The glazed side of a wooden instrument case needs a member across its head, between two posts. It closes the frame over the pane and carries the case's top.

Heights count down from the posts' top ends, depths inward from the frame's outer face.
- Posts: 22 mm thick, sight edges 196 mm apart. Their edge mouldings, of 5 mm radius, run straight up to 30 mm down and there turn the corner to meet the rail's edge.
- Each post has a rebate 6 mm wide, from 7 mm depth to the inner face.
- Each post has a mortise 6.2 mm wide, starting at 7 mm depth and running 16.5 mm in from the sight edge. Its straight part lies 9 to 24 mm down, with round ends beyond.
- Pane: 2 mm glass lying against a face at 7 mm depth and lapping 5 mm behind the sight edge; a wooden strip holds it from inside.
- Top: located by two 6 x 25 mm dowels, 40 mm either side of the middle, at 11 mm depth.
- Indoor use with changing humidity.
- 400 a year.

The posts and pane set the ends and the glass line, so the work is in making a rail that glues up square. I use mahogany, planed and routed, with the grain along the length so that its length hardly changes with humidity.

The rail is 30 mm high, to meet the ends of the posts' mouldings, and 22 mm thick. A rebate 6 mm high behind a 7 mm lip takes the glass, leaving 1 mm over its edge. Because the posts are rebated too, each end has two shoulders: the lip stops at the sight edge, and the wood behind it runs 6 mm further into the post's rebate.

The tenons are 6 mm thick and 15 mm high, and reach 16 mm past the sight edge. That leaves 0.2 mm for glue across the mortise and 0.5 mm at its floor, so the shoulders close first. The mortise's round ends lie beyond the tenon, whose corners can stay square. The dowel holes are 13 mm deep, for half a dowel and some glue. A 5 mm radius softens the outer sight edge and carries on the posts' mouldings.

The model, in CadQuery:

```python
"""Side rail, upside down: z counts down from the posts' top ends, y inward from the outer face."""

import cadquery as cq

PLAY = 0.5
DEPTH = 264
POST_W = 34
POST_T = 22
RAIL_W = 30
MOULD_R = 5
LIP = 7
REBATE = 6
TENON_T, TENON_L, HAUNCH = 6, 10, 9
DOWEL_D = 6
DOWEL_L = 25
SIDE_DOWELS = (-40, 40)
SIDE_SIGHT = DEPTH - 2 * POST_W


def block(length, ys, zs):
    """A box centred on x, between two values on y and z."""
    return (
        cq.Workplane("XY", origin=(0, ys[0], zs[0]))
        .box(length, ys[1] - ys[0], zs[1] - zs[0], centered=(True, False, False))
    )


lip = block(SIDE_SIGHT, (0, LIP), (0, RAIL_W)).edges(">Z and <Y").fillet(MOULD_R)
body = block(SIDE_SIGHT + 2 * REBATE, (LIP, POST_T), (0, RAIL_W - REBATE))
tenons = block(
    SIDE_SIGHT + 2 * (REBATE + TENON_L), (LIP, LIP + TENON_T), (HAUNCH, RAIL_W - REBATE)
)
dowel_holes = (
    cq.Workplane("XY")
    .pushPoints([(x, POST_T / 2) for x in SIDE_DOWELS])
    .circle(DOWEL_D / 2)
    .extrude(DOWEL_L / 2 + PLAY)
)

result = lip.union(body).union(tenons).cut(dowel_holes)
```
